Job: press a gripper arm onto its rail, and be the pivot the arm swings on when the screws are eased. The disc itself must not turn with the arm.

Heights are from the arm's seat face, toward the work. The seat is 24 mm across and 4.2 deep, with a 17 mm pivot hole through the 2.3 mm below it. At −2.3 lies the rail. It has two slots, 5.6 mm wide at the face and 10 mm apart, with a 4.4 mm bar between them; bridges cross the slots at −5.3. The disc slides along these slots.

Two M4 screws with 9 mm washers pass down the slots, 10 mm apart, and pull 1,500 N together. All of it must go through the arm. A steel plate, 21 mm across and 3.42 thick, with holes for the screws and two for the melt, is supplied to be built in flush with the seat face. 4,000 a year, 0 to 50 °C.

The disc has to pinch, pivot and stay put, so it has a step for each. It is PA6-GF30, injection moulded round the steel plate.

The flange is 23.6 mm across and 4.7 thick, with the plate flush in its underside. The spigot below is 16.8 mm across, 0.2 mm under the pivot hole. It is 1.9 mm long and ends 0.4 mm above the rail, so the screws' pull can't bypass the arm.

Four tongues go on into the slots and straddle the middle bar, 4.55 mm apart, which leaves 0.15 mm of play. They end at −4.8, half a millimetre above the bridges. A 5.5 mm gap between them lets the screws through.

The mould parts 2 mm above the underside, within the arm's seat. The gate is there too, on a flat sunk 0.4 mm, so that its scar doesn't rub when the arm turns.

CAD program (build123d, mm):

```python
"""Clamp disc. Z = 0 is the underside of the flange, which bears on the arm."""

import math
from build123d import *

DRAFT = 1
EDGE_R = 0.5
LEAD_IN = 0.3
CHAMFER = 0.5
SLOT_PITCH = 10
SLOT_MOUTH = 5.6
ARM_T = 6.5
SEAT_DEPTH = 4.2
PIVOT_D = 17
DISC_D = 23.6
DISC_FLANGE = 4.7
DISC_PARTING = 2  # above the flange's underside, within the arm's seat
GATE_FLAT = 0.4  # sinks the gate's scar, so that the arm turns clear of it
PLATE_D, PLATE_T = 21, 3.42
PLATE_HOLE_D, PLATE_HOLE_PITCH = 3.6, 10.5  # the melt runs through them to the spigot, and keys the plate
M4_CLOSE = 4.3
PIVOT_PLAY = 0.2
DISC_GAP = 0.4  # the spigot ends short of the rail, so that the arm is pinched
TONGUE_DEPTH = 2.5  # in the slots; the tongues pass over the bridges
TONGUE_PLAY = 0.15  # on the rail's middle bar
TONGUE_GAP, TONGUE_R = 5.5, 0.6  # the screws pass between the tongues
DISC_AT = ARM_T - SEAT_DEPTH
SPIGOT_D, SPIGOT_L = PIVOT_D - PIVOT_PLAY, DISC_AT - DISC_GAP
TONGUE_FLANK = (SLOT_PITCH - SLOT_MOUTH + TONGUE_PLAY) / 2
TONGUE_REACH = SPIGOT_D / 2 - CHAMFER
SCREW_SPOTS = [(-SLOT_PITCH / 2, 0), (SLOT_PITCH / 2, 0)]
UP = (Align.CENTER, Align.CENTER, Align.MIN)


def under(z):
    """A sketch plane that looks toward the robot."""
    return Plane((0, 0, z), x_dir=(1, 0, 0), z_dir=(0, 0, -1))


def lean(depth, draft=DRAFT):
    """What a wall of this depth gives way by its draft."""
    return depth * math.tan(math.radians(draft))


def make_clamp_plate():
    """Z = 0 is the face whose rim bears on the arm."""
    with BuildPart() as plate:
        Cylinder(PLATE_D / 2, PLATE_T, align=UP)
        with Locations(*SCREW_SPOTS):
            Hole(M4_CLOSE / 2)
        with GridLocations(0, PLATE_HOLE_PITCH, 1, 2):
            Hole(PLATE_HOLE_D / 2)
    return plate.part


spigot, rim, plate = SPIGOT_D / 2, DISC_D / 2, make_clamp_plate()
with BuildPart() as disc:
    with BuildSketch(Plane.XZ):
        Polygon(
            (0, -SPIGOT_L), (spigot - LEAD_IN, -SPIGOT_L), (spigot, LEAD_IN - SPIGOT_L), (spigot, 0), (rim - lean(DISC_PARTING), 0),
            (rim, DISC_PARTING), (rim - lean(DISC_FLANGE - DISC_PARTING), DISC_FLANGE), (0, DISC_FLANGE), align=None)
    revolve()
    fillet(disc.edges().group_by(Axis.Z)[-1], EDGE_R)
    # Flat for the gate, behind the parting
    with Locations((rim - GATE_FLAT, 0, 0)):
        Box(2 * GATE_FLAT, DISC_D, DISC_PARTING, align=(Align.MIN, Align.CENTER, Align.MIN), mode=Mode.SUBTRACT)
    # Four tongues straddle the rail's middle bar: they keep the disc from turning with the arm,
    # and meet the slots' ends before the disc passes the rail's end
    with BuildSketch(under(-SPIGOT_L)) as tongues:
        Circle(TONGUE_REACH)
        Rectangle(2 * TONGUE_FLANK, DISC_D, mode=Mode.SUBTRACT)
        Rectangle(DISC_D, TONGUE_GAP, mode=Mode.SUBTRACT)
        fillet(tongues.vertices(), TONGUE_R)
    extrude(amount=DISC_GAP + TONGUE_DEPTH, taper=DRAFT)
    chamfer(disc.edges().group_by(Axis.Z)[0], LEAD_IN)
    with Locations(*[(x, y, DISC_FLANGE) for x, y in SCREW_SPOTS]):
        CounterSinkHole(M4_CLOSE / 2, M4_CLOSE / 2 + LEAD_IN, counter_sink_angle=90)
    add(plate, mode=Mode.SUBTRACT)

result = disc.part
```
